On a nanopositioning stage, users screw their samples to a small platform that sits on a moving core. Datum: middle of the core's top face.

Requirements:
- The core is aluminium, 16 mm square, with thin spring leaves beside it that end level with its top and must not be touched.
- Four M2.5 screws come up through the core on a 9 mm square and reach 4.5 mm past its face. Two 2.5 mm dowels, 6 mm long, stand at x ±5.5, half in the core. Pressing them in must not load the leaves.
- User's load: four M3 screws on an 18 mm square, 5 mm deep, in a face 11.2 mm up.
- Two 3 mm insulating bushes for sensor targets enter the +x and +y sides, 3.7 mm up.
- A fixed cover surrounds it with a window 25.5 mm square; travel is 25 µm.
- 100 N sideways or down at the load face, 1 kg payload.
- Dry laboratory air. 200 needed yearly.

The platform is milled from 7075-T6: it expands with the core, and its threads are stronger than in softer alloys. A square of 24 mm leaves 1.5 mm of metal outside the M3 holes and 0.75 mm of air to the window.

Underneath, a foot 15 mm square and 0.5 high bears on the core alone, so the overhanging part clears the leaves. The dowel holes are 2.48 mm, tight here, so that the dowels are pressed into this piece before it meets the core.

The M3 threads are 5.8 deep, in holes drilled 7 mm, which stop about 3 mm above the underside. The bush holes are 3.1 mm across for a film of glue and 3 mm deep. That leaves 1.4 mm between the drill's point and the nearer dowel hole. They come last, in a jig, since they enter from two sides.

The part in FreeCAD (millimetres):

```python
"""Platform."""

import math
import FreeCAD as App
import Part
from FreeCAD import Vector

EDGE = 0.2                                # broken edges
LEAD_IN = 0.3                             # chamfer where two pieces are slid together
PLATFORM = 24
LOAD_FACE = 25
LOAD_SQUARE = 18                          # mates with four M3 screws of the load
AXIS_Z = 9                                # middle of the leaves' height; like LOAD_FACE and SENSOR_Z, from the stage's feet
M2_5 = (2.5, 0.45)
M3 = (3, 0.5)
DRILL_POINT = 118
CORE_TAP = (M2_5, 5.4, 6.6)
LOAD_TAP = (M3, 5.8, 7)
LEAF_H = 9.6
FLEX_TOP = AXIS_Z + LEAF_H / 2
SENSOR_SIDES = (0, 90)
PLATFORM_H = LOAD_FACE - FLEX_TOP
FOOT, FOOT_H = 15, 0.5
CORE_SQUARE = 9
DOWEL_D, DOWEL_L, DOWEL_X, DOWEL_DRILL = 2.5, 6, 5.5, 2.3
DOWEL_TIGHT = DOWEL_D - 0.02
SENSOR_Z = 17.5
BUSH_HOLE_DEPTH = 3
GLUED_HOLE = 3.1                          # takes a bush and its film of glue


def square(side):
    h = side / 2
    return [(h, h), (-h, h), (-h, -h), (h, -h)]


DOWELS = [(-DOWEL_X, 0), (DOWEL_X, 0)]


def point_length(d):
    return d / 2 / math.tan(math.radians(DRILL_POINT / 2))


def section(*points):
    """Half of a round piece's section, as (radius, z)."""
    corners = [Vector(r, 0, z) for r, z in points]
    return Part.Face(Part.makePolygon(corners + corners[:1]))


def hole(*steps, mouth=0.0):
    """A hole from z = 0 downward, in steps (diameter, depth), with a chamfered mouth and a drill's point."""
    points, z = [(0, 0), (steps[0][0] / 2 + mouth, 0)], mouth
    for d, depth in steps:
        points += [(d / 2, -z), (d / 2, -depth)]
        z = depth
    points.append((0, -z - point_length(steps[-1][0])))
    return section(*dict.fromkeys(points)).revolve(Vector(0, 0, 0), Vector(0, 0, 1), 360)


def tapped(thread, depth, drilled):
    return hole((thread[0], depth), (thread[0] - thread[1], drilled))


def from_above(points, z):
    return [App.Placement(Vector(x, y, z), App.Rotation()) for x, y in points]


def from_below(points, z):
    return [App.Placement(Vector(x, y, z), App.Rotation(Vector(1, 0, 0), 180)) for x, y in points]


def outward(sides, radius, z):
    """Places on the platform's sides, with their own z pointing away from the middle and their own y up."""
    side = App.Placement(Vector(radius, 0, z), App.Rotation(Vector(0, 1, 0), Vector(0, 0, 1), Vector(1, 0, 0), "ZXY"))
    return [App.Placement(Vector(0, 0, 0), App.Rotation(Vector(0, 0, 1), angle)) * side for angle in sides]


platform = Part.makeBox(PLATFORM, PLATFORM, PLATFORM_H - FOOT_H, Vector(-PLATFORM / 2, -PLATFORM / 2, FOOT_H))
platform = platform.makeChamfer(EDGE, [e for e in platform.Edges if e.CenterOfMass.z > PLATFORM_H - 0.01])
# The foot bears on the core only, clear of the leaves
foot = Part.makeBox(FOOT, FOOT, FOOT_H, Vector(-FOOT / 2, -FOOT / 2, 0))
platform = platform.fuse(foot).removeSplitter()
holes = [
    (from_above(square(LOAD_SQUARE), PLATFORM_H), tapped(*LOAD_TAP)),
    (from_below(square(CORE_SQUARE), 0), tapped(*CORE_TAP)),
    (from_below(DOWELS, 0), hole((DOWEL_TIGHT, DOWEL_L / 2), (DOWEL_DRILL, DOWEL_L / 2 + 1), mouth=LEAD_IN)),
    (outward(SENSOR_SIDES, PLATFORM / 2, SENSOR_Z - FLEX_TOP), hole((GLUED_HOLE, BUSH_HOLE_DEPTH), mouth=LEAD_IN)),
]
for places, shape in holes:
    for place in places:
        platform = platform.cut(shape.transformed(place.toMatrix()))

result = platform
Part.show(result)
```
